- Fixed bracket that joins a walking robot's foot plate to its swivelling ankle.
- Datum: foot centre, z = 0 at the sole; the plate's top is at z = 1.6 mm.
- Plate: 2.5 mm screw holes at (±12.2, ±12.2), 2.6 mm peg holes at (17.5, ±12.2).
- A key servo stands on the centre, 13 mm wide in x, from y = 6.5 to -22.5, up to z = 21.1.
- Swivel bearing: 12.7 mm bore, z = 24.8 to 32.74, kept on by a 16 mm cap with a 3 mm screw.
- Turning hub round the bearing: 33 mm outside, lower edge at z = 21.6; a ring inside it leaves a 25.4 mm opening.
- Swivel servo: output at (30, 0), case 13 mm wide from y = 6.5 to -22.5, flange underside at z = 24.1, screws at y = 9.5 and -25.5.
- Tilting load 1.65 N m.
- Indoors; 12 a year.

The key servo sits where a central post would go, so four 6.5 mm pillars straddle it and carry a roof 0.4 mm above it. The bearing's spigot rises from that roof. Beside it, a cradle 10 mm deep holds the swivel servo by its flange.

Sintered PA12 makes this one piece at 12 a year. Only the spigot needs accuracy: it is milled to 12.78 mm, a 0.08 mm press in the bearing, with a 16 mm shoulder under the inner ring.

The outer deck stops at z = 21.1 and the raised centre has a 12.2 mm radius, so the turning hub and its ring keep 0.5 mm of clearance. Two pillars have a toe with a peg that places the bracket; four screws from below hold it. The roof over the key servo is only 2.6 mm thick outside the shoulder. It is the place to watch in a load test.

CAD program (FreeCAD, mm):

```python
"""Ankle bracket."""

import FreeCAD as App
import Part
from FreeCAD import Vector

PILOT_22 = 1.75
PILOT_29 = 2.35
PEG_D = 2.5
PEG_H = 1.4
LEAD_IN = 0.4
PRESS = 0.08  # interference of the spigot in the bearing's bore
MINI_NEAR, MINI_FAR, MINI_W = 6.5, 22.5, 13
MINI_FLANGE_Z = 17.5
MINI_EAR = 5.5
MINI_HOLES = [(-9.5, 0), (25.5, 0)]
ROOM = 0.3
PLATE_T = 1.6
PILLAR_AT, PILLAR_D = 12.2, 6.5
PILLARS = [(x * PILLAR_AT, y * PILLAR_AT) for x in (-1, 1) for y in (-1, 1)]
TOE_AT, TOE_W, TOE_H = 17.5, 4, 2.5  # two pillars have a toe with a peg
TOES = [(TOE_AT, side * PILLAR_AT) for side in (-1, 1)]
ROOF_Z, ROOF_BEAM_Z, CRADLE_Z = 21.5, 16, 14
SWIVEL_SERVO_Z = 6.6
ROOF_TOP = SWIVEL_SERVO_Z + MINI_FLANGE_Z
R8_BORE = 12.7
R8_W = 7.94
R8_Z = 24.8
SPIGOT_TOP = R8_Z + R8_W - 0.2
CAP_D = 16
KEEPER_D = 29.85
KEEPER_W = 2.24
SKIRT_Z, SKIRT_GAP = 21.6, 0.5  # the hub's rim below the retaining ring
ANKLE_D = 33
MODULE = 1
REAR_TEETH = (24, 36)
GEAR_CENTRES = MODULE * sum(REAR_TEETH) / 2


def block(x0, x1, y0, y1, z0, z1):
    """A box between its limits."""
    return Part.makeBox(x1 - x0, y1 - y0, z1 - z0, Vector(x0, y0, z0))


def peg(x, y, z):
    """A locating peg down from z, with a chamfered tip."""
    shank = Part.makeCylinder(PEG_D / 2, PEG_H - LEAD_IN, Vector(x, y, z - PEG_H + LEAD_IN))
    tip = Part.makeCone(PEG_D / 2 - LEAD_IN, PEG_D / 2, LEAD_IN, Vector(x, y, z - PEG_H))
    return shank.fuse(tip)


def toe(x, y):
    """A toe from a pillar's middle to its round end about (x, y)."""
    r = TOE_W / 2
    sides = Part.makePolygon([
        Vector(x, y + r, PLATE_T),
        Vector(PILLAR_AT, y + r, PLATE_T),
        Vector(PILLAR_AT, y - r, PLATE_T),
        Vector(x, y - r, PLATE_T),
    ])
    end = Part.Arc(Vector(x, y - r, PLATE_T), Vector(x + r, y, PLATE_T), Vector(x, y + r, PLATE_T)).toShape()
    return Part.Face(Part.Wire(sides.Edges + [end])).extrude(Vector(0, 0, TOE_H))


# Four pillars straddle the key servo; the cradle beside them holds the swivel servo.
reach, gap = PILLAR_AT + PILLAR_D / 2, MINI_W / 2 + ROOM
near, far = MINI_NEAR + MINI_EAR + 0.8, -MINI_FAR - MINI_EAR - 0.8
deck = SKIRT_Z - SKIRT_GAP  # under the ankle hub's skirt

pillars = [Part.makeCylinder(PILLAR_D / 2, deck - PLATE_T, Vector(x, y, PLATE_T)) for x, y in PILLARS]
toes = [toe(x, y) for x, y in TOES]
pegs = [peg(x, y, PLATE_T) for x, y in TOES]

roof = block(-reach, reach, -reach, reach, ROOF_BEAM_Z, deck)
roof = roof.makeFillet(PILLAR_D / 2, [e for e in roof.Edges if e.BoundBox.ZLength > 1])

corners = [
    (PILLAR_AT, near),
    (PILLAR_AT, -reach + 1),
    (GEAR_CENTRES - gap - 4, far),
    (GEAR_CENTRES + 4, far),
    (GEAR_CENTRES + 4, near),
]
profile = Part.makePolygon([Vector(x, y, CRADLE_Z) for x, y in corners + corners[:1]])
cradle = Part.Face(profile).extrude(Vector(0, 0, ROOF_TOP - CRADLE_Z))
cradle = cradle.cut(block(GEAR_CENTRES - gap, GEAR_CENTRES + gap, -MINI_FAR - ROOM, MINI_NEAR + ROOM,
                          CRADLE_Z - 1, ROOF_TOP + 1))
cradle = cradle.cut(block(0, ANKLE_D / 2 + SKIRT_GAP, far - 1, near + 1, deck, ROOF_TOP + 1))

keeper = Part.makeCylinder(KEEPER_D / 2 - KEEPER_W - SKIRT_GAP, ROOF_TOP - deck, Vector(0, 0, deck))

bracket = pillars[0].multiFuse(pillars[1:] + toes + pegs + [roof, cradle, keeper]).removeSplitter()
bracket = bracket.cut(block(-gap, gap, -reach - 1, reach + 1, 0, ROOF_Z))

spigot, top = (R8_BORE + PRESS) / 2, SPIGOT_TOP
bracket = bracket.multiFuse([
    Part.makeCylinder(CAP_D / 2, R8_Z - ROOF_TOP, Vector(0, 0, ROOF_TOP)),
    Part.makeCylinder(spigot, top - LEAD_IN - R8_Z, Vector(0, 0, R8_Z)),
    Part.makeCone(spigot, spigot - LEAD_IN, LEAD_IN, Vector(0, 0, top - LEAD_IN)),
]).removeSplitter()

holes = [Part.makeCylinder(PILOT_29 / 2, top - ROOF_Z + 2, Vector(0, 0, ROOF_Z - 1))]
holes += [Part.makeCylinder(PILOT_22 / 2, ROOF_TOP - CRADLE_Z + 2, Vector(GEAR_CENTRES, -x, CRADLE_Z - 1))
          for x, _ in MINI_HOLES]
holes += [Part.makeCylinder(PILOT_22 / 2, 10, Vector(x, y, PLATE_T)) for x, y in PILLARS]

result = bracket.cut(holes).removeSplitter()
Part.show(result)
```
